- This is the rear part of a streamlined, flooded fin on top of an underwater vehicle. It carries three masts and covers their leads.
- Datum: x from the hull section's front seam, z from the hull axis. The hull is Ø230 as far as the section's end at x = 305; the tail cone behind it falls away by 1 mm up to x = 341.
- A separate nose piece ends at x = 143.8. The outlines must meet there: half-width 39.8 at z = 100, 37 at z = 197.
- Two flat steel straps join them from inside, their outer faces at y = ±30, with M4 threads at x = 153, z = 126 and 180.
- Masts on M10 studs stand at z = 197, x = 188, 223 and 262, with nuts below.
- The hull has M5 threads at x = 160 and 206, y = ±16.
- A handle begins at x = 343.
- Drag on the tallest mast is about 5 N, 70 mm up.
- Air must escape on diving, and water on recovery.
- 12 a year.

A hollow, tapering shell with inner pads and screw posts would take a mould or much milling; at twelve a year I sinter it from PA12, which also weighs almost nothing in water.

The flanks are 3 mm thick and run back to a rounded tail at x = 341, 2 mm short of the handle. The deck is 6 mm, because the masts clamp on it. Behind x = 285 the top slopes down, so the hollow stops at x = 295; 3 mm further it would break through. The roof is only 1.1 mm thick at that edge, a spot to watch.

Inside, the flanks thicken to flat faces at y = ±30 for the straps, deep enough for countersunk heads. Four Ø15 posts carry the M5 screws down to the hull. Two 5 mm holes in the deck let air out, and a notch at the foot drains the shell, where a round hole through the flanks above the hull's crown would leave water standing.

The part in CadQuery (millimetres):

```python
"""Sail."""

import math
import cadquery as cq

CLEAR = {3: 3.4, 4: 4.5, 5: 5.5, 6: 6.6}
SUNK_HEAD = 2.24  # ISO 10642: head over thread

HULL_R = 115


class Drop:
    """A streamlined section: round nose, round tail."""

    def __init__(self, z, centre, r, end, end_r):
        self.z, self.centre, self.r, self.end, self.end_r = z, centre, r, end, end_r


SAIL_FOOT, SAIL_DECK = Drop(100, 80, 42, 341, 5), Drop(197, 102, 38, 341, 5)
SAIL_SLOPE = [(285, SAIL_DECK.z), (SAIL_DECK.end, 170)]
SHELL_WALL = 3
DECK_T = 6
SHELL_SCREW_SEAT = 122.5
SAIL_SEAM, SAIL_GAP = 144, 0.4  # the sail's nose is a piece of its own, tied on by a strap behind each flank
STRAP, STRAP_Y, STRAP_Z, STRAP_SCREWS, STRAP_SEAT = (32, 68, 4), 30, 153, (18, 54, 2, 2), 36
STROBE_X = 188
WLAN_X = 223
UHF_X = 262
SAIL_SCREWS = [(x, y) for x in (160, 206) for y in (-16, 16)]  # clear of the masts, which go on first
SAIL_VENTS = [(160, 0), (242, 0)]  # they let the air out as it dives
MAST_SPOTS, MAST_HOLE = [(x, 0) for x in (SAIL_DECK.centre, STROBE_X, WLAN_X, UHF_X)], 10.5  # M10 studs with nuts under the deck


def bore(spots, d, z=0, depth=400):
    """Plain holes along Z, from z upward."""
    return cq.Workplane("XY", origin=(0, 0, z)).pushPoints(spots).circle(d / 2).extrude(depth)


def drop(shape, wall=0):
    r, tail = shape.r - wall, max(shape.end_r - wall, 1)
    tail_x = shape.end - wall - tail
    lean = 2 * math.atan2(r - tail, tail_x - shape.centre)
    corner = (tail_x + tail * math.sin(lean), tail * math.cos(lean))
    return (
        cq.Workplane("XY", origin=(0, 0, shape.z))
        .moveTo(shape.centre, -r)
        .threePointArc((shape.centre - r, 0), (shape.centre, r))
        .tangentArcPoint(corner, relative=False)
        .threePointArc((tail_x + tail, 0), (corner[0], -corner[1]))
        .tangentArcPoint((shape.centre, -r), relative=False)
        .close()
        .val()
    )


def drop_body(root, top, wall=0):
    return cq.Workplane(obj=cq.Solid.makeLoft([drop(root, wall), drop(top, wall)], True))


def sail_shell():
    (x0, z0), (x1, z1) = SAIL_SLOPE
    slope = (
        cq.Workplane("XZ")
        .polyline([(x0, z0), (2 * x1 - x0, 2 * z1 - z0), (2 * x1 - x0, z0)])
        .close()
        .extrude(SAIL_FOOT.r, both=True)
    )

    room = drop_body(SAIL_FOOT, SAIL_DECK, SHELL_WALL).intersect(
        cq.Workplane("XY").box(x0 + 10, 2 * SAIL_FOOT.r, SAIL_DECK.z - DECK_T, centered=(False, True, False))
    )
    for side in (-1, 1):  # flat pads for the straps
        pad = cq.Workplane("XY").box(STRAP[0] + 2, SAIL_FOOT.r, 2 * STRAP[1])
        room = room.cut(pad.translate((SAIL_SEAM, side * (STRAP_Y + SAIL_FOOT.r / 2), STRAP_Z)))

    # Tubes from the outer face down to the hull, in which the screws sit
    wells = bore(SAIL_SCREWS, 15, SAIL_FOOT.z, SAIL_DECK.z - SAIL_FOOT.z - 1)
    hull = cq.Workplane("YZ").circle(HULL_R).extrude(700, both=True)
    # it floods and drains through a notch to starboard
    notch = cq.Workplane("XZ").center(250, HULL_R).circle(5).extrude(-SAIL_FOOT.r)

    sail = (
        drop_body(SAIL_FOOT, SAIL_DECK)
        .cut(slope)
        .cut(room)
        .union(wells)
        .cut(bore(SAIL_SCREWS, 10, SHELL_SCREW_SEAT))
        .cut(bore(SAIL_SCREWS, CLEAR[5]))
        .cut(hull)
        .cut(notch)
        .cut(bore(MAST_SPOTS, MAST_HOLE, SAIL_DECK.z - DECK_T))
        .cut(bore(SAIL_VENTS, 5, SAIL_DECK.z - DECK_T))
    )

    for side in (-1, 1):
        flank = cq.Plane((SAIL_SEAM, side * STRAP_SEAT, STRAP_Z), (1, 0, 0), (0, side, 0))
        sail = (
            sail.copyWorkplane(cq.Workplane(flank))
            .rarray(*STRAP_SCREWS)
            .cskHole(CLEAR[4], 4 * SUNK_HEAD, 90, STRAP_SEAT - STRAP_Y + 1)
            .rarray(*STRAP_SCREWS)
            .circle(2 * SUNK_HEAD)
            .cutBlind(6)
        )
    return sail


aft = cq.Workplane("YZ", origin=(SAIL_SEAM + SAIL_GAP / 2, 0, 0)).rect(400, 400).extrude(400)

result = sail_shell().intersect(aft)
```
